An animated head turns on a 20 mm shaft that leans back 25° from upright, held in a bearing above and one below. This part joins the head's frame to that shaft.

Heights are from the upper face of the lower bearing plate, along the shaft.

- The upper bearing plate starts at 60 mm. The part must touch neither plate.
- The skull beam, a steel tube 40 mm wide with 2 mm walls, lies from 10 to 40 mm, centred on the shaft.
- The drive lever, a 10 mm steel plate, lies from 40 to 50 mm and is welded to the beam.
- Beam and lever are cut to suit this part and must turn as one with it.
- The head, 7 kg, must not slide along the shaft. It must come off for service.
- A 250 N pull down on the snout tips the head against the shaft with 134 N m.
- The head swings 20° each way, 35 times a minute.
- 30 a year.

The lever is fixed to the beam, so the drive's twist needn't pass through this part. It has to hold the head square to the shaft, which a long, thick-walled tube does.

The tube is 58 mm long, which leaves 1 mm to each bearing plate. It is 32 mm outside, so the 40 mm beam keeps a strip on each side of its hole. The tipping moment presses the beam's top and bottom walls, 28 mm apart, against it with 134 / 0.028 = 4.8 kN each, or 4,800 / (32 × 2) = 75 MPa.

A set screw stops the head from sliding and releases it for service. The stretch above the lever, from 50 to 59 mm, is free, so its hole sits at 54 mm, or 53 from the hub's lower end. A millimetre lower, the 6 mm hole would reach down to 50 mm and leave no gap to the lever, which would foul the tap and the screw. At 54 mm it leaves 1 mm to the lever and 2 mm of hub above; no weld bead may run on the lever's top beneath it. The 6 mm wall gives an M6 thread its full diameter in depth.

S235 is turned to size and welded. The 20 mm bore is reamed and the screw hole tapped afterwards, since welding distorts both. The ends have 0.5 mm chamfers.

The part in FreeCAD (millimetres):

```python
"""Head hub."""

import FreeCAD as App
import Part
from FreeCAD import Vector

RIGHT = 1  # the sign of y
BORE = 20
HUB = 32
HEAD_HUB = (58, 53)
LEAD_IN = 0.5
SET_SCREW = 6


def make_sleeve(length, outside, bore):
    part = Part.makeCylinder(outside / 2, length)
    part = part.cut(Part.makeCylinder(bore / 2, length))
    rims = [e for e in part.Edges if isinstance(e.Curve, Part.Circle)]
    return part.makeChamfer(LEAD_IN, rims)


size = HEAD_HUB

part = make_sleeve(size[0], HUB, BORE)
screw_hole = Part.makeCylinder(SET_SCREW / 2, HUB, Vector(0, 0, size[1]), Vector(0, RIGHT, 0))

result = part.cut(screw_hole)
Part.show(result)
```
